A reception robot's hips need a smooth painted skin, front and rear, on 50 robots a year. Heights are from the floor, other sizes from the body's vertical axis. At its foot, 561 high, the surface is 103.7 mm to the front. It draws in to 102 to the side and 101 to the front at 590, then swells through 123 and 109 at 750, to 147 and 119 at 895; the rear mirrors the front. Below, a skirt ends at 606 high, its face there 98 to the side and 97 to the front, and 100.5 to the front at 561, and must be lapped. A trim is glued over the lower edge, which runs level at 561 for 20 mm to each side of the middle, climbs to 597 at 66 mm out and goes on level. Above, a belt laps the outside down to 873 in the middle and 892 at the sides; it is screwed to a plate inside, and the skin hangs on it by glue. The skin carries only itself, the trim and the knocks of visitors indoors.

Front and rear have the same surface, so I split the hips at the sides and make one shell serve for both, turned round. One forming tool then makes all 100. ABS sheet suits this: the half narrows from its side edges toward the front, so it comes straight off the tool, and it takes paint well.

The wall is 2.7 mm. The skirt's face lies about 3.2 mm under the hip surface, which leaves half a millimetre between the two where they lap, so neither rubs the other's paint.

The top is trimmed level at 900, which gives the belt 8 mm of lap at the sides and 27 in the middle. The lower edge is routed to the given line, with its corners rounded at 25 mm. Both cut edges disappear under their neighbours. Each half stops 0.2 mm short of the middle plane, for a seam of 0.4 mm.

The part in FreeCAD (millimetres):

```python
"""Hip shell."""

import math
import FreeCAD as App
import Part
from FreeCAD import Vector


def oval(front, back):
    """Half a section, from the middle of the front to the middle of the back: 2 is an ellipse, 4 nearly square."""
    turns = [(math.sin(k * math.pi / 12), -math.cos(k * math.pi / 12), front if k < 6 else back) for k in range(13)]
    return tuple((u / (r := (abs(u) ** n + abs(v) ** n) ** (1 / n)), v / r) for u, v, n in turns)


def blend(a, b, share):
    return tuple((u + (p - u) * share, v + (q - v) * share) for (u, v), (p, q) in zip(a, b))


ROUND = oval(2, 2)
SQUARE = oval(4, 2.6)
FACET = ((0, -1), (0.19, -1), (0.38, -0.965), (0.57, -0.81), (0.76, -0.6), (0.93, -0.33), (1, 0))
FACET += tuple((u, -v) for u, v in FACET[-2::-1])  # a flat front between two slanted cheeks
LOBED = ((0, -0.945), (0.17, -0.97), (0.36, -1), (0.59, -0.9), (0.8, -0.71), (0.955, -0.39), (1, 0),
         (0.96, 0.27), (0.86, 0.51), (0.7, 0.72), (0.5, 0.88), (0.26, 0.97), (0, 1))  # two toes
HEM_Z = 235
BODY = ((215, 260, -231, -65, 240, LOBED), (HEM_Z, 257, -228, -65, 237, LOBED), (262, 249, -221, -62, 231, LOBED), (300, 229, -205, -54, 212, blend(LOBED, ROUND, 0.2)),
        (360, 190, -175, -36, 178, blend(LOBED, ROUND, 0.55)), (420, 154, -146, -14, 146, blend(LOBED, ROUND, 0.9)), (476, 127, -123, 0, 123, ROUND),
        (531, 110, -108, 0, 108, ROUND), (590, 102, -101, 0, 101, blend(ROUND, FACET, 0.2)), (615, 101, -100, 0, 100, blend(ROUND, FACET, 0.2)),
        (670, 109, -103, 0, 103, blend(ROUND, FACET, 0.5)), (750, 123, -109, 0, 109, blend(ROUND, FACET, 0.8)), (833, 139, -116, 0, 116, FACET),
        (895, 147, -119, 0, 119, FACET), (935, 139, -115, 0, 115, FACET), (972, 126, -108, 0, 108, FACET), (1005, 119, -106, 0, 99, FACET),
        (1045, 131, -120, 0, 94, blend(FACET, SQUARE, 0.3)), (1090, 157, -154, 0, 96, blend(FACET, SQUARE, 0.6)), (1130, 173, -178, 0, 100, blend(FACET, SQUARE, 0.85)),
        (1190, 187, -170, 0, 102, SQUARE), (1240, 193, -156, 0, 93, SQUARE), (1266, 184, -148, 0, 79, SQUARE), (1281, 152, -140, 0, 63, SQUARE),
        (1288, 112, -132, 0, 51, SQUARE), (1291, 66, -122, 0, 39, SQUARE))


def knots(rows):
    """Each row as a ring of 24 points, with its distance along the skin and its slopes, which never overshoot."""
    rings = []
    for z, half, front, mid, back, shape in rows:
        side = [(half * u, mid + v * (back - mid if v > 0 else mid - front)) for u, v in shape]
        rings.append([c for x, y in [(-x, y) for x, y in side[:0:-1]] + side[:-1] for c in (x, y, z)])
    steps = [math.hypot(b[0] - a[0], max(abs(b[1] - a[1]), abs(b[2] - a[2]))) for a, b in zip(rows, rows[1:])]
    rates = [[(v - u) / h for u, v in zip(a, b)] for a, b, h in zip(rings, rings[1:], steps)]
    slopes = [rates[0], *([2 * p * q / (p + q) if p * q > 0 else 0 for p, q in zip(a, b)] for a, b in zip(rates, rates[1:])), rates[-1]]
    return rings, steps, slopes


RINGS, STEPS, SLOPES = knots(BODY)


def ring_at(s):
    k = 0
    while k < len(STEPS) - 1 and s > STEPS[k]:
        s, k = s - STEPS[k], k + 1
    t, h = s / STEPS[k], STEPS[k]
    flat = [(1 + 2 * t) * (1 - t) ** 2 * a + t * (1 - t) ** 2 * h * p + t * t * (3 - 2 * t) * b + t * t * (t - 1) * h * q
            for a, b, p, q in zip(RINGS[k], RINGS[k + 1], SLOPES[k], SLOPES[k + 1])]
    return [Vector(*flat[i:i + 3]) for i in range(0, len(flat), 3)]


def run_to(z):
    """How far along the skin the height z lies."""
    low, high = 0, sum(STEPS)
    for _ in range(30):
        middle = (low + high) / 2
        low, high = (middle, high) if ring_at(middle)[0].z < z else (low, middle)
    return low


def section(s, proud):
    """The flat ring at s on a skin that stands proud of the rows (or inside them, if negative)."""
    here, below, above = (ring_at(s + d) for d in (0, -0.5, 0.5))
    normals = []
    for i in range(24):
        n = (here[(i + 1) % 24] - here[i - 1]).cross(above[i] - below[i])
        n.normalize()
        normals.append(n)
    rise = sum(n.z for n in normals) / 24
    return [p + Vector(n.x, n.y, 0) * (proud * (1 - rise * n.z) / (1 - n.z ** 2)) + Vector(0, 0, proud * rise)
            for p, n in zip(here, normals)]


def loop(points):
    curve = Part.BSplineCurve()
    curve.interpolate(Points=points, PeriodicFlag=True, Parameters=[float(k) for k in range(len(points) + 1)])
    return Part.Wire([curve.toShape()])


def skin(proud, low, high, step):
    """A smooth solid through the rows between two heights."""
    start, end = run_to(low), run_to(high)
    count = max(round((end - start) / step), 5)
    loops = [loop(section(start + (end - start) * k / count, proud)) for k in range(count + 1)]
    return Part.makeLoft(loops, True, False, False, 8)


SEAM = 0.2
HIP_WALL, HIP_TOP = 2.7, 900
HIP_EDGE = ((20, 561), (66, 597), (170, 597))


def above(edge, top, radius=25):
    """All that lies above an edge, up to the top and from the seam to the front."""
    half = [*edge, (edge[-1][0], top)]
    outline = [Vector(x, -SEAM, z) for x, z in half + [(-x, z) for x, z in half[::-1]]]
    block = Part.Face(Part.makePolygon(outline + outline[:1])).extrude(Vector(0, -200, 0))
    # the corners of the edge are rounded, but not its two ends
    corners = [e for e in block.Edges
               if e.BoundBox.YLength > 100
               and e.CenterOfMass.z < top - 1
               and abs(e.CenterOfMass.x) < edge[-1][0] - 1]
    return block.makeFillet(radius, corners)


def make_hip_shell():
    """The front one; the rear one is the same."""
    outer = skin(0, HIP_EDGE[0][1] - 12, HIP_TOP + 20, step=8)
    inner = skin(-HIP_WALL, HIP_EDGE[0][1] - 17, HIP_TOP + 25, step=8)
    return outer.common(above(HIP_EDGE, HIP_TOP)).cut(inner)


result = make_hip_shell()
Part.show(result)
```
